Requirements for the cover that closes a servo's rear and bears the free side of its moving arm. Datum: outer rear face, heights inward; x from the output axis.

- Outline x −30 to 10, y ±10; seam with the middle case at 11, where that case is 38 x 18 mm inside.
- The motor, 17 mm across on an axis at x −20.25, reaches down to 4.5; its 6 mm rear boss reaches 3.3, and its two tabs, at x −14.75, reach 2.3.
- A free horn, bore 6 mm, turns on the output axis between −4.6 and −2.2, with 30 N sideways. A 2.6 x 6 mm tapping screw with a 7 mm flange, seated at −5, keeps it on.
- Four 1.7 mm case screws come from the seam side at x −27.5 and 7.5, y ±7.5, and end at 6.
- A bracket on the rear face has 2 mm tapping screws, 4 mm deep, at x −27.5 and −12.5, y ±7.5.
- Circuit board: underside at 13, x −10.3 to 8.7, 17.4 wide, 1.3 mm holes at (−8, 7) and (2, −7).
- A soft cable relief, neck 5.7 x 4.05 mm, passes the wall at x 10, up to the seam. Its inner flange is 8.1 mm wide, 6.45 high and 1 thick, and three 1.5 mm wires leave it side by side. A push must not drive it in.
- 60,000 a year, used dry.

Two bracket screws share their axes with two case screws. One post serves both: the bracket screw ends at 4 mm and the case screw at 6, so they never meet. The holes are plain pilots, as PA6-GF30 takes self-cut threads and tapped inserts would add parts.

The horn turns on a moulded stub, 5.8 mm across. At 30 N, acting up to 2 mm from its root, the stub bends with about 3 MPa, and the horn's bore presses on it with 30 / (5.8 x 2.4) = 2.2 MPa. Both are low for PA6-GF30 at an arm's slow part-turns, so a ball bearing isn't needed. The stub runs inward as a screw boss, and the round boss about it is hollowed to avoid a thick lump.

The posts' tips stand 1.5 mm above the seam and taper, which centres the middle case. Ribs and two posts carry the board at 13 mm, and a peg on each post locates it.

The relief drops into an open notch from the seam. Two ribs stand behind its inner end, 5.2 mm apart, so the wires pass but the relief can't be pushed in. Walls are 1 mm, drafted 0.5 degrees.

The model, in build123d:

```python
"""Rear cover."""

import math
from collections import namedtuple
from build123d import *

CASE_L = 40
CASE_W = 20
LEAD_END = 10  # from the output axis to the end that the lead leaves
MOTOR_END = LEAD_END - CASE_L
CASE_X = LEAD_END - CASE_L / 2
REAR_SEAM_Z = 11
SEAM_BREAK = 0.15
CORNER_R = 1.5
BEVEL_W, BEVEL_H = 0.8, 1.6
BOSS_D, BOSS_H = 13, 1.8  # round boss on the end face
SCREW_IN = 2.5  # case screws, from the edges
CORNERS = [(x, y * (CASE_W / 2 - SCREW_IN)) for x in (MOTOR_END + SCREW_IN, LEAD_END - SCREW_IN) for y in (1, -1)]
WALL, FLOOR, SKIN = 1, 1.2, 0.8  # sides; end face; under a blind hole
DRAFT = 0.5
POST_R, SCREW_BOSS_R, PILOT_DEPTH = 1.75, 2.1, 4.6  # corner posts; bosses of the bracket screws
LIP_PLAY = 0.04
LIP_TAPER = 6
SPIGOT_H = 1.5  # the rear cover's posts enter the middle case
RIB_T, RIB_REACH, RIB_XS = 1, 2.3, (-8, 2)  # ribs under the board; reach from the outside
LEAD_IN = 0.3  # at the pegs' tips; also how far the backing ribs run into the posts
STUB_D, STUB_PLAY, STUB_END_Z, STUB_BOSS_Z = 6, 0.2, -5, 2.5  # idler's plain bearing
SHEET = 2
FLANGE_X = -20
REAR_PITCH = 15
REAR_HOLES = [(FLANGE_X + x * REAR_PITCH / 2, y * REAR_PITCH / 2) for x in (-1, 1) for y in (1, -1)]
Screw = namedtuple("Screw", "d length head_d head_h point")
CASE_SCREW = Screw(1.7, 32, 3.2, 1.41, 1.36)
BRACKET_SCREW = Screw(2, 6, 3.4, 1.4, 0.6)
IDLER_SCREW = Screw(2.6, 6, 5.2, 2.6, 0.8)
PILOT = 0.8
BOARD_Z = 13
BOARD_T = 1
BOARD_PEGS = [(RIB_XS[0], 7), (RIB_XS[1], -7)]
PEG_D = 1.2
PEG_POST_D = 2.2
RELIEF_Z = 8.3
RELIEF_NECK, NECK_DROP, RELIEF_PLAY = 5.7, 1.35, 0.05  # the neck's width, and how far it reaches past the wires' middle
NOTCH_H = REAR_SEAM_Z - RELIEF_Z + NECK_DROP
BACKING_GAP = 5.2  # the wires pass between two ribs, which back the relief's inner flange against a push


def level(z):
    return Plane.XY.offset(z)


def half_section(*points):
    """Section of a turned piece, from (diameter, z) points."""
    with BuildSketch(Plane.XZ) as section:
        Polygon(*[(d / 2, z) for d, z in points], align=None)
    return section.sketch


def drafted(sketch, height, angle=DRAFT):
    """The sketch raised by the height (lowered, if it is negative), its sides leaning in."""
    root = Plane(sketch.faces()[0].center(), z_dir=(0, 0, height))
    prisms = [Solid.extrude(face, (0, 0, height)) for face in sketch.faces()]
    return [prism.draft(prism.faces().sort_by(Axis.Z)[1:-1], root, angle) for prism in prisms]


def case_outline(z, inset=0):
    with BuildSketch(level(z)) as outline:
        with Locations((CASE_X, 0)):
            RectangleRounded(CASE_L - 2 * inset, CASE_W - 2 * inset, max(CORNER_R - inset, 0.6))
    return outline.sketch


def corner_pads(z, radius, inset, centres=CORNERS):
    """Fills each corner out from the given radius round its screw, up to the case's outline less the inset."""
    with BuildSketch(level(z)) as pads:
        with Locations(*[(x + math.copysign(SCREW_IN, x), y + math.copysign(SCREW_IN, y)) for x, y in centres]):
            RectangleRounded(2 * (SCREW_IN + radius), 2 * (SCREW_IN + radius), radius)
        with Locations((CASE_X, 0)):
            RectangleRounded(CASE_L - 2 * inset, CASE_W - 2 * inset, max(CORNER_R - inset, 0.6), mode=Mode.INTERSECT)
    return pads.sketch


def wall_bosses(z, centres):
    """Screw bosses that run out into the nearest wall."""
    with BuildSketch(level(z)) as bosses:
        for x, y in centres:
            SlotCenterPoint((x, y + math.copysign(2, y)) if y else (x - 2, y), (x, y), 2 * SCREW_BOSS_R)
        with Locations((CASE_X, 0)):
            Rectangle(CASE_L - 1.5 * WALL, CASE_W - 1.5 * WALL, mode=Mode.INTERSECT)
    return bosses.sketch


def board_ribs(z, inset):
    with BuildSketch(level(z)) as ribs:
        with Locations(*[(x, way * (CASE_W - inset - RIB_REACH) / 2) for x in RIB_XS for way in (1, -1)]):
            Rectangle(RIB_T, RIB_REACH - inset)
    return ribs.sketch


def circles(z, d, centres=((0, 0),)):
    with BuildSketch(level(z)) as rounds:
        with Locations(*centres):
            Circle(d / 2)
    return rounds.sketch


def peg(d, length):
    """A locating peg on z = 0, with a lead-in at its tip."""
    with BuildPart() as pin:
        revolve(half_section((0, 0), (d, 0), (d, length - LEAD_IN), (d - LEAD_IN, length), (0, length)), Axis.Z)
    return pin.part


def cover_blank(seam_z, face_z):
    """The cover as a plain cup: drafted sides, bevelled end face and round boss."""
    way, height = math.copysign(1, face_z - seam_z), abs(face_z - seam_z)
    with BuildPart() as cup:
        add(drafted(case_outline(seam_z), way * (height - BEVEL_H)))
        add(drafted(cup.faces().sort_by(Axis.Z)[-1 if way > 0 else 0], way * BEVEL_H, math.degrees(math.atan(BEVEL_W / BEVEL_H))))
        revolve(half_section((0, face_z), (BOSS_D, face_z), (BOSS_D - 0.6, face_z + way * BOSS_H), (0, face_z + way * BOSS_H)), Axis.Z)
        fillet(cup.edges().group_by(Axis.Z)[-1 if way > 0 else 0], 0.6)
        chamfer(cup.edges().group_by(Axis.Z)[0 if way > 0 else -1], SEAM_BREAK)
        add(drafted(case_outline(seam_z, WALL), way * (height - FLOOR)), mode=Mode.SUBTRACT)
        fillet(cup.edges().filter_by_position(Axis.Z, face_z - way * FLOOR - 0.01, face_z - way * FLOOR + 0.01), 0.5)
    return cup.part


def notch_outline():
    with BuildSketch(level(REAR_SEAM_Z)) as notch:
        with Locations((LEAD_END, 0)):
            Rectangle(3 * WALL, RELIEF_NECK + RELIEF_PLAY)
    return notch.sketch


spigot_z = REAR_SEAM_Z + SPIGOT_H
with BuildPart() as cover:
    add(cover_blank(REAR_SEAM_Z, 0))
    # the idler's stub, with its screw boss in a hollow of the round boss
    extrude(circles(FLOOR - BOSS_H, BOSS_D - 3 * WALL), BOSS_H, mode=Mode.SUBTRACT)
    revolve(half_section((0, STUB_END_Z), (STUB_D - STUB_PLAY - 0.7, STUB_END_Z), (STUB_D - STUB_PLAY - 0.1, STUB_END_Z + 0.3), (STUB_D - STUB_PLAY, -BOSS_H),
                         (2 * IDLER_SCREW.d + 0.1, -BOSS_H), (2 * IDLER_SCREW.d, STUB_BOSS_Z), (0, STUB_BOSS_Z)), Axis.Z)
    extrude(circles(STUB_END_Z, PILOT * IDLER_SCREW.d), STUB_BOSS_Z - STUB_END_Z, mode=Mode.SUBTRACT)
    # corner posts, whose tips locate the middle case, and the bosses for the bracket
    add(drafted(corner_pads(FLOOR, POST_R, 0.75 * WALL), REAR_SEAM_Z - FLOOR))
    add(drafted(corner_pads(REAR_SEAM_Z, POST_R - 0.1, WALL + LIP_PLAY), SPIGOT_H, LIP_TAPER / 2))
    add(drafted(corner_pads(FLOOR, SCREW_BOSS_R, 0.6 * WALL, CORNERS[:2]), BRACKET_SCREW.length - SHEET + 0.2 - FLOOR))
    add(drafted(wall_bosses(FLOOR, REAR_HOLES[2:]), PILOT_DEPTH + SKIN - FLOOR))
    extrude(circles(0, PILOT * BRACKET_SCREW.d, REAR_HOLES + CORNERS[2:]), PILOT_DEPTH, mode=Mode.SUBTRACT)
    extrude(circles(PILOT_DEPTH, PILOT * CASE_SCREW.d, CORNERS), spigot_z - PILOT_DEPTH, mode=Mode.SUBTRACT)
    # ribs that carry the board, two of them with a post and a peg
    add(drafted(board_ribs(FLOOR, 0.75 * WALL), REAR_SEAM_Z - FLOOR))
    with BuildSketch(level(REAR_SEAM_Z)):
        with Locations(*[(x, way * (CASE_W / 2 - (WALL + RIB_REACH) / 2)) for x in RIB_XS for way in (1, -1)]):
            Rectangle(SKIN, RIB_REACH - WALL - 0.2)
    extrude(amount=BOARD_Z - REAR_SEAM_Z)
    add(drafted(circles(FLOOR, PEG_POST_D, BOARD_PEGS), BOARD_Z - FLOOR))
    with Locations(*[(x, y, BOARD_Z) for x, y in BOARD_PEGS]):
        add(peg(PEG_D, BOARD_T + LEAD_IN))
    # the strain relief's notch, and the ribs behind its flange
    add(drafted(notch_outline(), -NOTCH_H), mode=Mode.SUBTRACT)
    with BuildSketch(level(FLOOR), mode=Mode.PRIVATE) as backing:
        with Locations((LEAD_END - 2 * WALL - RELIEF_PLAY - RIB_T / 2, 0)):
            Rectangle(RIB_T, CASE_W - 2 * SCREW_IN)
            Rectangle(RIB_T, BACKING_GAP, mode=Mode.SUBTRACT)
        with Locations(*CORNERS):
            Circle(POST_R - LEAD_IN, mode=Mode.SUBTRACT)
    add(drafted(backing.sketch, REAR_SEAM_Z - FLOOR))

result = cover.part
```
